Between the first and last gears of a toy spider's drive, 300,000 a year, a double gear runs free on a fixed 1.5 mm steel pin in silicone grease and steps the speed down by 31:9 twice. Along the pin, from the case wall at zero to a half-round stop 3.6 mm across at 7.9 mm, it is driven by a 9-tooth pinion lying from 0.1 to 3.0 mm, and drives a 31-tooth gear of −0.4 profile shift that lies from 4.9 to 6.9 mm and can slide to 7.4 mm; both are on 8.0 mm centres, module 0.4, 20°, and the driving pinion has +0.4 shift. The driven gear's 2.5 mm axle runs past at the same 8.0 mm, with a 7.8 mm disc on it from 3.7 to 4.9 mm, and the most that comes back from the axle is 37 mN m.

Wheel and pinion are one acetal moulding, with both rows of teeth in the same half of the mould, so they stay in line and nothing can slip between them.

The wheel has 31 teeth with −0.4 shift and lies at 0.3 to 2.3 mm. It must be there: its tips, 6.44 mm out, pass only 0.3 mm from the bare axle and would hit the disc farther along. That leaves 1.4 mm between wheel and disc.

The pinion has 9 teeth with +0.4 shift, which thickens their roots. It runs on to 7.6 mm, so the driven gear stays in mesh when it slides. Its teeth carry at most 37 / 6.2 = 6 N, about 25 MPa over 2 mm of width.

The bore is 1.62 mm for the 1.5 mm pin. A thrust ring 0.2 mm high at each end keeps the teeth off the case and leaves 0.2 mm of end play in all. Recesses in both faces of the wheel thin its web.

The model, in FreeCAD:

```python
"""Second gear. X runs along its pin; the case wall, the brief's zero, is at X = -6.5."""

import math
import FreeCAD as App
import Part
from FreeCAD import Vector

PLAY = 0.05
FAR = 60  # well past the end of the gear
MODULE, PRESSURE_ANGLE, SHIFT, BACKLASH, PINION_ADDENDUM = 0.4, 20, 0.4, 0.07, 0.9
PINION_TEETH = 9
SECOND_TEETH = 31
PIN_D = 1.5
RUN = 0.12
GEAR_W = 2
THRUST_D = 3.6
THRUST_H = 0.2
BORE_LEAD_IN = 0.2
WEB_RING, RECESS = (2.9, 4.4), 0.4  # the wheels are recessed, and gated there
SECOND_X = -6.2
OUTPUT_X = -1.6
DOG_TOOTH_H = 0.5
SECOND_END_X = OUTPUT_X + GEAR_W + DOG_TOOTH_H + 0.2
PINION_ROOT_R = MODULE * (PINION_TEETH / 2 + SHIFT - 1.25)
X_AXIS = Vector(1, 0, 0)


def involute(angle):
    return math.tan(angle) - angle


def half_tooth(teeth, shift, radius):
    """Half the angle that a tooth takes at that radius."""
    alpha = math.radians(PRESSURE_ANGLE)
    base = MODULE * teeth / 2 * math.cos(alpha)
    return (math.pi / 2 + 2 * shift * math.tan(alpha) - BACKLASH / MODULE / 2) / teeth + involute(alpha) - involute(math.acos(min(base / radius, 1)))


def toothed(teeth, shift, x):
    """The outline of an involute gear at that X, with one tooth on the Y axis."""
    pitch = MODULE * teeth / 2
    root, tip = pitch + MODULE * (shift - 1.25), pitch + MODULE * (shift + (PINION_ADDENDUM if teeth == PINION_TEETH else 1))
    low = max(root, pitch * math.cos(math.radians(PRESSURE_ANGLE)))
    radii = [low + (tip - low) * t for t in (0, 0.4, 1)]
    at = lambda r, a: Vector(x, r * math.cos(a), r * math.sin(a))
    edges = []
    for k in range(teeth):
        mid, step = 2 * math.pi * k / teeth, 2 * math.pi / teeth
        rise, fall = ([at(r, mid + side * half_tooth(teeth, shift, r)) for r in radii] for side in (-1, 1))
        foot = half_tooth(teeth, shift, low)
        gap = [fall[0], *([at(root, mid + foot), at(root, mid + step - foot)] if low > root else []), at(low, mid + step - foot)]
        curves = [Part.Arc(*rise), Part.LineSegment(rise[-1], fall[-1]), Part.Arc(*fall[::-1]), *map(Part.LineSegment, gap, gap[1:])]
        edges += [curve.toShape() for curve in curves]
    return Part.Face(Part.Wire(edges))


def bore(d, mouth):
    """A bore that runs from its mouth toward +X, with a lead-in at the mouth."""
    start = mouth + BORE_LEAD_IN
    lead_in = Part.makeCone(d / 2 + BORE_LEAD_IN, d / 2, BORE_LEAD_IN, Vector(mouth, 0, 0), X_AXIS)
    return lead_in.fuse(Part.makeCylinder(d / 2, FAR - start, Vector(start, 0, 0), X_AXIS))


def recess(face, depth):
    """The ring that is cored out of a wheel's web, from that face."""
    inner, outer = WEB_RING
    base, direction = Vector(face, 0, 0), Vector(depth, 0, 0)
    core = Part.makeCone(inner - 0.2, inner, abs(depth), base, direction)
    return Part.makeCone(outer, outer - 0.2, abs(depth), base, direction).cut(core)


def make_second_gear():
    wheel = toothed(SECOND_TEETH, -SHIFT, SECOND_X).extrude(Vector(GEAR_W, 0, 0))
    pinion = toothed(PINION_TEETH, SHIFT, SECOND_X + GEAR_W).extrude(Vector(SECOND_END_X - SECOND_X - GEAR_W, 0, 0))
    # a thrust ring at each end
    rings = [
        Part.makeCylinder(THRUST_D / 2, THRUST_H, Vector(SECOND_X - THRUST_H, 0, 0), X_AXIS),
        Part.makeCylinder(PINION_ROOT_R - PLAY, THRUST_H, Vector(SECOND_END_X, 0, 0), X_AXIS),
    ]
    gear = wheel.multiFuse([pinion, *rings]).removeSplitter()
    for tool in (bore(PIN_D + RUN, SECOND_X - THRUST_H), recess(SECOND_X, RECESS), recess(SECOND_X + GEAR_W, -RECESS)):
        gear = gear.cut(tool)
    return gear.removeSplitter()


result = make_second_gear()
Part.show(result)
```
